A drum-shaped radar of 0.38 kg, 80 mm across at its free end, hangs under a drone's rear crossbar, parallel to it. A holder carries its base, and this piece supports its free end. Measured from the crossbar's axis, the M4 thread in the middle of the radar's end face lies 82 mm below; the bar is 20 mm in diameter and has a 4.3 mm cross hole, 6 mm beyond that face, at right angles to the line toward the radar. The share of a 2 g landing is only about 4 N, but the rotors shake the part at up to 72 Hz, and it is sprayed with pesticide and washed daily. Yearly need: 3,000.

With 4 N to carry, stiffness and a fixed angle matter more than strength. I mould the strut in PA6-GF30 as a flat arm 12 mm thick, so the cross hole falls in its middle when it lies against the radar.

A closed ring, 28 mm outside, slides onto the bar from its end. Ears on both sides of the ring take an M4 screw through the bar, which fixes both angle and position. The ring's bore tapers by 0.5° for the mould, from about 20.2 mm.

The arm narrows from 18 to 14 mm toward the radar. It is hollowed 9 mm deep from one face, which leaves a 3 mm floor and rims of about 2.7 mm, and keeps its walls even enough to cool without sinks. The last 12 mm stay solid round the radar's screw, with nearly 5 mm of wall beside its hole, and the ears are nearly 6 mm thick until they are drilled: slight sinks may show at both. I fit the strut with its hollowed face away from the radar. Against it, the hollow would be a cup about 30 mm deep that keeps pesticide and wash water; turned outward, it drains. The radar's screw then goes in from the hollowed side: its button head, 7.6 mm across, bears on the solid end, 1.2 mm clear of the hollow. The strut also goes on the wrong way round, so the assembly drawing shows the hollow outward, where it stays in sight. Inside corners are rounded 1.4 mm. Only the cross hole is drilled afterwards.

The model, in FreeCAD:

```python
"""Radar strut. The origin is on the crossbar's axis; x points down to the radar, and z runs along the bar from the hollowed face, which is fitted outward, to the face against the radar."""

import math
import FreeCAD as App
import Part
from FreeCAD import Vector

CROSSBAR_D = 20
RADAR_DROP = 82
INSIDE_R = 1.4


def tan(degrees):
    return math.tan(math.radians(degrees))


def rect(x0, x1, y0, y1, r=0):
    return [(x0, y0, r), (x1, y0, r), (x1, y1, r), (x0, y1, r)]


def mirrored(half):
    """A whole outline from its half on the +y side."""
    return half + [(p[0], -p[1], *p[2:]) for p in reversed(half) if p[1]]


def outline(points, z=0, inset=0):
    """The closed wire through the convex corners (x, y) or (x, y, corner radius), moved inward by inset."""
    at = [Vector(p[0], p[1], z) for p in points]
    turn = math.copysign(1, sum(a.cross(b).z for a, b in zip(at, at[1:] + at[:1])))
    corners = []
    for k, corner in enumerate(at):
        a = (corner - at[k - 1]).normalize()
        b = (at[(k + 1) % len(at)] - corner).normalize()
        p = corner + Vector(-a.y - b.y, a.x + b.x, 0) * (turn * inset / (1 + a.dot(b)))
        if len(points[k]) < 3 or not points[k][2]:
            corners.append([p])
            continue
        r, half = points[k][2] - inset, math.acos(a.dot(b)) / 2
        corners.append([
            p - a * (r * math.tan(half)),
            p + (b - a).normalize() * (r / math.cos(half) - r),
            p + b * (r * math.tan(half)),
        ])
    edges = []
    for corner, following in zip(corners, corners[1:] + corners[:1]):
        if len(corner) == 3:
            edges.append(Part.Arc(*corner).toShape())
        edges.append(Part.LineSegment(corner[-1], following[0]).toShape())
    return Part.Wire(edges)


def slab(points, z0, z1, draft, past=0):
    """An outline at z0, extruded up to z1 and narrowing by draft. past carries it on behind z0."""
    first = outline(points, z0 - past, -past * tan(draft))
    last = outline(points, z1, (z1 - z0) * tan(draft))
    return Part.makeLoft([first, last], True, True)


def post(x, y, d, z0, z1, draft):
    """A round boss or pin of diameter d at z0, narrowing toward z1."""
    height = abs(z1 - z0)
    return Part.makeCone(d / 2, d / 2 - height * tan(draft), height, Vector(x, y, z0), Vector(0, 0, z1 - z0))


STRUT_T = 12
HANGER_BOSS = 16

shape = mirrored([(5, 9), (RADAR_DROP + 7, 7, 6.8)])
pocket = mirrored([(12.8, 6.2, 2), (RADAR_DROP - 5, 4.5, 2)])

hanger = slab(shape, 0, STRUT_T, 1).fuse([
    post(0, 0, CROSSBAR_D + 8, 0, STRUT_T, 1),
    slab(rect(-5, 5, -HANGER_BOSS, HANGER_BOSS, 1), 0, STRUT_T, 1),
]).removeSplitter()

# The inside corners, where the strut and the bosses meet the round hub
inside = [
    e for e in hanger.Edges
    if e.BoundBox.ZLength > STRUT_T - 1
    and math.hypot(e.CenterOfMass.x, e.CenterOfMass.y) < CROSSBAR_D / 2 + 4
]
hanger = hanger.makeFillet(INSIDE_R, inside)

# The hollow, rounded around its floor
room = slab(pocket, 0, STRUT_T - 3, 1.5, past=1)
room = room.makeFillet(INSIDE_R, [e for e in room.Edges if e.CenterOfMass.z > STRUT_T - 3.01])

strut = hanger.cut(room)
strut = strut.cut(post(0, 0, CROSSBAR_D + 0.15, STRUT_T + 1, -1, -0.5))
strut = strut.cut(post(RADAR_DROP, 0, 4.4, STRUT_T + 1, -1, -1))

# The cross hole through both bosses
strut = strut.cut(Part.makeCylinder(4.5 / 2, 2 * HANGER_BOSS + 2, Vector(0, -HANGER_BOSS - 1, STRUT_T / 2), Vector(0, 1, 0)))

result = strut
Part.show(result)
```
